An equipment rack beside a welding cell has a tall bay with a post at each corner. The posts carry the roof and brace the rails that hold an operator panel and a gas cylinder.

- The post stands on a welded floor frame of 40 mm square steel tube, whose top is the datum. The roof frame, of the same tube, has its underside 1,330 mm above it.
- Rails of that tube butt against the post's sides and must end flush with its faces.
- Roof and roof frame weigh about 15 kg, shared by four posts.
- Someone may lean on a post with 300 N at mid-height. It should give no more than 2 mm.
- Indoors, with spatter and dust; painted with the rack.
- 240 a year.

The flush rails settle the outside at 40 mm square, and the two frames settle the length at 1,330 mm. What remains is the wall.

The roof's weight is negligible, so the push decides. With a 2 mm wall, the second moment of area is about 69,500 mm⁴. Treated as pinned at both ends, the post bends 300 × 1,330³ / (48 × 210,000 × 69,500) = 1.0 mm, half of what is allowed. The stress is about 29 MPa.

S235 tube welds to the frames without preparation and is a stock section. Both ends are sawn square, because the frames above and below close them. There are no holes: everything that meets the post is welded to it, so one saw stop makes all four.

The model, in CadQuery:

```python
"""Tall post."""

import cadquery as cq

RACK_TUBE, RACK_WALL, RACK_R = 40, 2, 4
TALL_H = 1410


def square_tube(side, wall, radius, length):
    inside = side - 2 * wall
    outer = cq.Workplane("XY").rect(side, side).extrude(length).edges("|Z").fillet(radius)
    inner = cq.Workplane("XY").rect(inside, inside).extrude(length).edges("|Z").fillet(radius - wall)
    return outer.cut(inner)


length = TALL_H - 2 * RACK_TUBE

result = square_tube(RACK_TUBE, RACK_WALL, RACK_R, length)
```
